We need the inner sleeve for the lower mount of an ATV shock absorber, 60,000 a year. An M10 bolt passes through it and clamps it between two bracket faces 30 mm apart, with 20 kN. Friction on those faces must hold the 5,700 N of a full bump.

Rubber is bonded to the outside of the sleeve and pressed into a steel eye, 24 mm long and centred on the sleeve. The eye narrows to 28 mm at the middle of its bore. Leave at least 6 mm of rubber all round there. The mount works in mud and salt water.

Clamping decides this piece. Two faces at a friction of 0.15 hold 2 × 0.15 × 20,000 = 6,000 N, just over the 5,700 N asked, so the full 20 kN must pass through the sleeve.

I make it 14 mm outside and 10.2 mm inside, which passes the M10 bolt and leaves 7 mm of rubber at the eye's narrowest point. The outer edges have 0.3 mm chamfers, so each end bears on a ring 13.4 mm across, of 59 mm². That gives 340 MPa. S355 would have almost no margin, so the sleeve is drawn C45 tube.

It is 30 mm long, to fill the bracket, and stands 3 mm beyond the eye at each end. The tube is drilled to size, chamfered and parted off, then zinc plated against the salt.

The model, in FreeCAD:

```python
"""Body sleeve."""

import FreeCAD as App
import Part
from FreeCAD import Vector

EDGE = 0.3
SLEEVE_D, SLEEVE_BORE = 14, 10.2  # the bore takes an M10 bolt
BODY_SLEEVE_L = 30

body = Part.makeCylinder(SLEEVE_D / 2, BODY_SLEEVE_L)
rims = [e for e in body.Edges if isinstance(e.Curve, Part.Circle)]
body = body.makeChamfer(EDGE, rims)
bore = Part.makeCylinder(SLEEVE_BORE / 2, BODY_SLEEVE_L + 2, Vector(0, 0, -1))

result = body.cut(bore)
Part.show(result)
```
